A rover's aerials and its winch line hang from a cage above the deck. This part forms one long side of that cage.

It lies in a plane that leans 13.5 degrees inward through the frame's upper rail. Positions are distance from the rover's middle, then height above the rail's axis in that plane:

- It stands on two welded saddles, 28 mm wide and 96 long, centred 894 each way, tops at 35.
- 25 mm crossbars are welded to it at (800, 205) and (232, 486), front and rear, and one more at (40, 486).
- The winch line can put about 300 N on it at roof height.
- Branches, spray and mud; it will be painted.
- 24 a year. The fewer welds in the main run, the better.

The crossbars fix the shape: a steep leg, a long slope and a level roof, the same at both ends. One tube with four bends follows it without a single joint. I choose 25 mm tube with a 2 mm wall in 6061-T6, the diameter of the crossbars, so that they can be coped and welded all round.

The bends have a centreline radius of 50 mm, twice the diameter. Hardened 6061 would crack at that, so the tube is bent in the soft temper and brought to T6 afterwards. The tight radius has a purpose. Each bend uses up no more than 14 mm of tube beside its corner. The outer crossbars stand 28 mm from the corners and are 12.5 mm in radius, so they land on straight tube.

Both feet are milled to one plane at height 35. The hoop then stands flat on its saddles, whatever the bending left behind.

The part in CadQuery (millimetres):

```python
"""Hoop."""

import cadquery as cq

CAGE_TUBE = 25
CAGE_WALL = 2
CAGE_BEND = 50
SADDLE_TOP = 35
HOOP_FOOT, KNEE, EAVE = cq.Vector(923, SADDLE_TOP), cq.Vector(825, 192), cq.Vector(260, 486)
HOOP_LINE = [cq.Vector(-p.x, p.y) for p in (HOOP_FOOT, KNEE, EAVE)] + [EAVE, KNEE, HOOP_FOOT]
LEG_WAY = (KNEE - HOOP_FOOT).normalized()

left_way = cq.Vector(-LEG_WAY.x, LEG_WAY.y)
start = HOOP_LINE[0] - left_way * 20
end = HOOP_FOOT - LEG_WAY * 20
path = cq.Wire.makePolygon([start, *HOOP_LINE[1:-1], end]).fillet(CAGE_BEND)

hoop = (
    cq.Workplane(cq.Plane(origin=start, normal=left_way))
    .circle(CAGE_TUBE / 2)
    .circle(CAGE_TUBE / 2 - CAGE_WALL)
    .sweep(path)
)
below_saddle = cq.Workplane("XY").box(2000, 100, 100).translate((0, SADDLE_TOP - 50, 0))
hoop = hoop.cut(below_saddle)

result = hoop
```
